A floor robot parks over two sprung contacts in its dock and charges through its belly. Design the contact plate on the robot; it carries two, one for each pole.

The belly is a flat plastic floor 3 mm thick, 10 mm above the ground. You may have openings through it. Inside, the area around the plate is free to a height of 5 mm. A wire is soldered on there. The dock's contact should touch the middle of the plate but can land up to 5 mm off in any direction. Below the belly nothing may stand out by more than 0.6 mm, or it catches on carpet edges.

It carries 0.6 A at 19 V. The contact scrapes over it at every docking, and the robot also wipes floors, so the plate gets wet. 200,000 a year.

A plate of 12 x 14 mm leaves at least 1 mm round a contact that lands 5 mm off. It's stamped from brass strip 0.4 mm thick, so it stands out by just that under the belly. Its corners have a radius of 1 mm.

Brass conducts well, solders easily and bends without cracking. Bare, it would tarnish on wet floors, so it's nickel plated, which also stands the scraping better.

The plate holds itself. Two tabs, each 4 mm wide, turn up at opposite ends, pass through the 3 mm floor and fold inward for 3 mm on its inner face. No screw, rivet or glue is needed, and the folded tab is where the wire is soldered. The bends have an inner radius of 0.4 mm, equal to the thickness, which soft brass takes. At 200,000 a year a multi-slide press blanks the plate and turns up the tabs in one run; the last fold is made in the robot.

CAD program (CadQuery, mm):

```python
"""Charging pad."""

import math
import cadquery as cq

FLOOR_T = 3
PAD_L = 12
PAD_W = 14
PAD_T = 0.4
PAD_TAB = 4
PAD_FOLD = 3

t, x, up = PAD_T, PAD_L / 2, FLOOR_T - PAD_T
inner = t * math.sqrt(0.5)
outer = 2 * inner

plate = cq.Workplane("XY").rect(PAD_L, PAD_W).extrude(-t).edges("|Z").fillet(1)

tab = (
    cq.Workplane("XZ")
    .moveTo(x, -t)
    .threePointArc((x + outer, t - outer), (x + 2 * t, t))
    .lineTo(x + 2 * t, up)
    .threePointArc((x + outer, up + outer), (x, FLOOR_T + t))
    .lineTo(x - PAD_FOLD, FLOOR_T + t)
    .lineTo(x - PAD_FOLD, FLOOR_T)
    .lineTo(x, FLOOR_T)
    .threePointArc((x + inner, up + inner), (x + t, up))
    .lineTo(x + t, t)
    .threePointArc((x + inner, t - inner), (x, 0))
    .close()
    .extrude(PAD_TAB / 2, both=True)
)

result = plate.union(tab).union(tab.mirror("YZ"))
```
